- Sets and holds the 2.4 kN spring load on a valve's seal. For a seal change the user slackens it half a turn, which must release most of the springs' 0.52 mm, then returns it to its mark.
- Datum: the body's front face, which carries a 3 mm panel with a 24 mm hole.
- Body: M20 × 1 thread, from the datum to 5.5 mm behind; index mark at 210°.
- A thrust bearing washer, 11 mm bore and 24 mm outside, bears on the screw 6.22 mm behind the datum.
- A 10 mm shaft runs through in a bush, 12 mm outside and 8 mm long, carried by this screw. Side load: about 330 N (150 × 47.8 / 24.0 = 300 from the handle, the rest from its stop).
- The knob turns the screw by two opposite tabs, 2.8 mm wide and 1.5 mm high. They rest 5.5 mm in front of the datum and slide back 2.5 mm.
- Greased; 4 to 80 °C; 3,000 a year.

Half a turn of a 1 mm pitch backs the screw off 0.5 mm, which releases most of the springs' 0.52 mm. The thread's slope is only 1 / (π × 19.4) = 0.016, far below its friction, so the setting holds without a locknut.

The thread engages over 4.9 mm. Its shear stress is about 2,400 / (π × 20 × 4.9 / 2) = 16 MPa.

A 21 mm collar passes through the panel's hole and stands 4.5 mm forward. Its 1.5 mm deep notches therefore end level with the panel's front, where the tabs can reach them. Four notches give a fresh hold every quarter turn, but only one shallow tick is read against the body's mark. With a tick at each notch, a return that stops a quarter turn short would also line up, yet leave the springs pressed only 0.27 of their 0.52 mm, about half the load. The tick is engraved in line with the body's mark once the load is set, because the angle at which the collar then stands differs from valve to valve. It runs down the collar's side, in the 1.5 mm gap between collar and panel. On the collar's front, the knob's 21 mm hub would cover it while the tabs turn the screw. The collar stays 1 mm off the body, which leaves travel for tightening.

The bush is pressed against a shoulder in a bore 8.5 mm deep, so it lies 0.5 mm below the thrust face and cannot touch the bearing. The screw is turned from 303 stainless, with a thread relief behind the collar, and the notches are milled.

CAD program (OpenSCAD, mm):

```openscad
// Adjusting screw. Its thread is greased against galling.
// z = 0 is the collar's front face, 4.5 mm in front of the datum (the body's front face); z points toward the knob.

$fn = 96;

EDGE = 0.3;
BODY_L = 21;
STOP_RING_L = 8;
STATOR_RING_L = 13.5;
ADJUSTER_D = 20;
COLLAR_D = 21;
COLLAR_L = 3.5;
COLLAR_FRONT = 4.5;
RELIEF_D = 18.5;
RELIEF_W = 1.6;
NOTCH_W = 3;
NOTCH_DEPTH = 1.5;
NOTCH_ANGLES = [30, 120, 210, 300];
INDEX_ANGLE = 210;  // the body's mark
TICK_CUTTER = 1;
TICK_DEPTH = 0.15;
SPRING_T = 1.1;
SPRING_FREE_CONE = 0.45;
SPRING_CONE = SPRING_FREE_CONE - 0.26;  // pressed so far, two nested discs give 2400 N
SPRING_PAIR_H = 2 * SPRING_T + SPRING_CONE;
THRUST_H = 9;  // height
BUSH_OD = 12;  // housing bore
BUSH_L = 8;  // length
BUSH_SUNK = 0.5;  // pressed to its shoulder, it lies so far under the thrust face
ADJUSTER_BORE = 10.5;
HEAD_L = 4.5;
JOURNAL_L = 3.5;
ROTOR_L = 3;
CERAMIC_L = 3;
BACKING_L = 2;
NOSE_L = 6.5;
Z_STOP_RING = -BODY_L;
Z_STATOR_RING = Z_STOP_RING - STOP_RING_L;
Z_STATOR = Z_STATOR_RING - STATOR_RING_L;
Z_LAND = Z_STATOR + NOSE_L;
Z_SEAL = Z_LAND + BACKING_L + CERAMIC_L;
Z_HEAD_FACE = Z_SEAL + ROTOR_L;
Z_HEAD = Z_HEAD_FACE + JOURNAL_L + HEAD_L;
Z_THRUST = Z_HEAD + 2 * SPRING_PAIR_H + THRUST_H;
ADJUSTER_L = COLLAR_FRONT - Z_THRUST;
eps = 0.01;

module body() {
    z_bush = -ADJUSTER_L + BUSH_SUNK + BUSH_L;
    z_thread = -COLLAR_L - RELIEF_W;
    rotate_extrude()
        polygon([
            // collar
            [ADJUSTER_BORE / 2, 0],
            [COLLAR_D / 2 - EDGE, 0],
            [COLLAR_D / 2, -EDGE],
            [COLLAR_D / 2, -COLLAR_L + EDGE],
            [COLLAR_D / 2 - EDGE, -COLLAR_L],
            // relief
            [RELIEF_D / 2, -COLLAR_L],
            [RELIEF_D / 2, z_thread],
            // M20 x 1
            [ADJUSTER_D / 2, z_thread],
            [ADJUSTER_D / 2, -ADJUSTER_L + 2 * EDGE],
            [ADJUSTER_D / 2 - 2 * EDGE, -ADJUSTER_L],
            // bush seat
            [BUSH_OD / 2 + EDGE, -ADJUSTER_L],
            [BUSH_OD / 2, -ADJUSTER_L + EDGE],
            [BUSH_OD / 2, z_bush],
            [ADJUSTER_BORE / 2, z_bush]
        ]);
}

module notch() {  // for the knob's tabs
    translate([0, -NOTCH_W / 2, -NOTCH_DEPTH])
        cube([COLLAR_D, NOTCH_W, NOTCH_DEPTH + eps]);
}

module tick() {  // the only one; engraved in line with the body's mark once the load is set
    translate([(COLLAR_D + TICK_CUTTER) / 2 - TICK_DEPTH, 0, -COLLAR_L - eps])
        cylinder(d = TICK_CUTTER, h = COLLAR_L + 2 * eps);
}

difference() {
    body();
    for (angle = NOTCH_ANGLES)
        rotate([0, 0, angle])
            notch();
    rotate([0, 0, INDEX_ANGLE])
        tick();
}
```
